This is the lower part of a quadcopter's slide-in battery pack. It holds the cell, guides the pack and locks it by hand. Sizes in mm: x from the centreline, y rearward from the aircraft's mid-length, z from the floor.

- Contents: a pouch cell, 25 × 42 × 8, on 0.5 foam tape; a two-pole socket, 10 × 4.6 × 5, with its face at y −12.9 and its centre at z 23.4, flanged to 12.6 behind the front wall. Contact forces push and pull it.
- Lid: closes the top at z 25.9, with screw points at (±9.8, −9.1) and (±9.8, 46.5), faces at z 24.3, for thread-forming screws 1.7 × 5. Its pull tab, x ±6.8 with its underside at z 25.9, runs out to y 59.3, and the lock is pinched against it; a stop under the tab, y 52.6 to 53.7, reaches down to z 18.95.
- Bay: x ±14, floor at z 15.7, open at the tail, y 54.5.
- Lock: a window in the bay's floor, x ±3.4, y 46.7 to 50.4. The user frees the pack with finger and thumb behind the tail.
- The cell must stay closed in. Falls of 1 m.
- 50,000 a year.

The case is an ABS injection moulding with 0.95 mm walls, 27.5 mm wide, which leaves 0.25 mm a side in the bay. Its lower front edge is chamfered to find the way in.

The lock is part of the moulding: a tongue 12 mm wide, 1.6 thick and 21.4 long that runs out behind the tail. Its barb reaches 0.8 mm below the bay floor's upper face. The ramp faces forward, so the pack clicks in by itself, and the upright face holds it. Lifting the barb clear takes about 5.6 N at the ridged end, for a modulus of 2 GPa, with the force 19.4 mm and the barb 12.4 mm from the root.

A cross wall at the tongue's root shuts the cell in and stiffens the place where the tongue bends. The socket drops into a notch in the front wall; a rib carries it and three more back it against the plug's push. Four bosses take the lid's thread-forming screws.

The part in CadQuery (millimetres):

```python
"""Battery case."""

import math
import cadquery as cq

WALL = 1.1
THIN = 0.95
DRAFT = 0.6
PILOT = 1.4
BOSS = 3.6
PLAN = [(20.4, 34), (19.4, 48.5)]  # the fuselage's side, where it runs into the tail
TAIL_Y = 54.5
PACK_FRONT = -12.9
PACK_HALF = 13.75
PACK_Z = (15.8, 27)
PACK_CHAMFER = 0.7
PACK_SCREWS, PACK_SEAT = [(9.8, -9.1), (9.8, 46.5)], 25.4
LID_Z = PACK_Z[1] - WALL
PACK_SOCKET = (10, 4.6, 5)
LATCH_HALF, LATCH_Y, LATCH_SLIT, LATCH_T = 6, (37.6, 59), 0.9, 1.6
BARB_Y = (47, 50)
BARB_HALF = 3
BARB = 0.9
RIDGE_YS, RIDGE = (56, 58), (1.2, 0.45)  # for finger and thumb: width and height


def pin(d, z0, z1, at=(0, 0)):
    """A round pin or hole, d across at z0, that narrows by its draft toward z1."""
    height = abs(z1 - z0)
    return cq.Solid.makeCone(
        d / 2,
        d / 2 - height * math.tan(math.radians(DRAFT)),
        height,
        cq.Vector(*at, z0),
        cq.Vector(0, 0, z1 - z0),
    )


def rib(xs, ys, z0, z1, draft=DRAFT, r=0):
    """A block, xs by ys at z0, that narrows by its draft toward z1."""
    outline = cq.Sketch().rect(abs(xs[1] - xs[0]), abs(ys[1] - ys[0]))
    if r:
        outline = outline.vertices().fillet(r).reset()
    return (
        cq.Workplane("XY", origin=(sum(xs) / 2, sum(ys) / 2, z0))
        .placeSketch(outline)
        .extrude(z1 - z0, taper=draft)
    )


def slab(plane, points, half):
    """A polygon on a plane, drawn out to both sides."""
    return cq.Workplane(plane).polyline(points).close().extrude(half, both=True)


def paired(places):
    """Each place, and its image across the middle."""
    return [(side * x, *rest) for x, *rest in places for side in (1, -1)]


def plan(z, inset):
    """The outline of the fuselage's tail at one height."""
    (x0, y0), (x1, y1) = PLAN
    length = math.hypot(x1 - x0, y1 - y0)
    x = x1 - inset * (y1 - y0) / length
    y = y1 + inset * (x1 - x0) / length - inset
    return (
        cq.Workplane("XY", origin=(0, 0, z))
        .moveTo(-x, PACK_FRONT - 5)
        .lineTo(x, PACK_FRONT - 5)
        .lineTo(x, y)
        .threePointArc((0, TAIL_Y - inset), (-x, y))
        .close()
        .val()
    )


def prism(inset, at, lean, span=(10, 52)):
    """The outline drawn upright: so far inset at the height at, and leaning outward by lean degrees."""
    return cq.Solid.makeLoft([plan(z, inset - (z - at) * math.tan(math.radians(lean))) for z in span], True)


def pack_body(inset, z0, z1):
    half = PACK_HALF - inset
    block = rib((-half, half), (PACK_FRONT + inset, 60), z1, z0, r=1.6 - inset)
    return block.intersect(prism(0.2 + inset, PACK_Z[1], DRAFT))


def socket_notch():
    half = PACK_SOCKET[0] / 2 + 0.1
    return rib((-half, half), (PACK_FRONT - 1, PACK_FRONT + 2), LID_Z, LID_Z - PACK_SOCKET[2])


def pack_chamfer(z, rise):
    return slab(
        "YZ",
        [
            (PACK_FRONT - PACK_CHAMFER, z + 2 * rise),
            (PACK_FRONT - PACK_CHAMFER, z - rise),
            (PACK_FRONT + 2 * PACK_CHAMFER, z - rise),
        ],
        20,
    )


def latch_way():
    """Frees the latch from the floor and the tail of the case."""
    half = LATCH_HALF + LATCH_SLIT
    return rib((-half - 0.1, half + 0.1), (LATCH_Y[0] - 0.12, LATCH_Y[1] + 3), LID_Z, PACK_Z[0] - 0.1)


def ridges(z, way):
    return [
        rib((1 - LATCH_HALF, LATCH_HALF - 1), (y - RIDGE[0] / 2, y + RIDGE[0] / 2), z, z + way * RIDGE[1], 30)
        for y in RIDGE_YS
    ]


bottom, top = PACK_Z[0], LID_Z
floor, wide, back = bottom + THIN, PACK_SOCKET[0] / 2, PACK_FRONT + PACK_SOCKET[1]

case = pack_body(0, bottom, top).cut(pack_body(THIN, floor, top))
case = case.union(rib((-1, 1), (PACK_FRONT + 0.5, back + 0.5), floor, top - PACK_SOCKET[2]))  # carries the socket
for x in (-wide - 0.3, 0, wide + 0.3):  # and backs it
    case = case.union(rib((x - 1, x + 1), (back - 0.05, back + 1.1), floor, top - 1))
case = case.cut(socket_notch()).cut(pack_chamfer(bottom, PACK_CHAMFER)).cut(latch_way())

# shuts the cell in, and roots the latch
case = case.union(rib((0.5 - PACK_HALF, PACK_HALF - 0.5), (LATCH_Y[0] - 1.2, LATCH_Y[0]), floor, top))

# the latch, which is pinched against the lid's tab
latch = (
    cq.Workplane("XY", origin=(0, LATCH_Y[0] - 0.5, bottom))
    .box(2 * LATCH_HALF, LATCH_Y[1] - LATCH_Y[0] + 0.5, LATCH_T, centered=(True, False, False))
    .edges("|Z and >Y")
    .fillet(1)
)
case = case.union(latch)
case = case.union(
    slab(
        "YZ",
        [(BARB_Y[0], bottom), (BARB_Y[1] - 0.6, bottom - BARB), (BARB_Y[1], bottom - BARB), (BARB_Y[1], bottom)],
        BARB_HALF,
    )
)
for ridge in ridges(bottom, -1):
    case = case.union(ridge)

for at in paired(PACK_SCREWS):
    case = case.union(pin(BOSS + 0.15, floor, PACK_SEAT - WALL, at))
    case = case.cut(pin(PILOT, PACK_SEAT - WALL, floor, at))

result = case
```
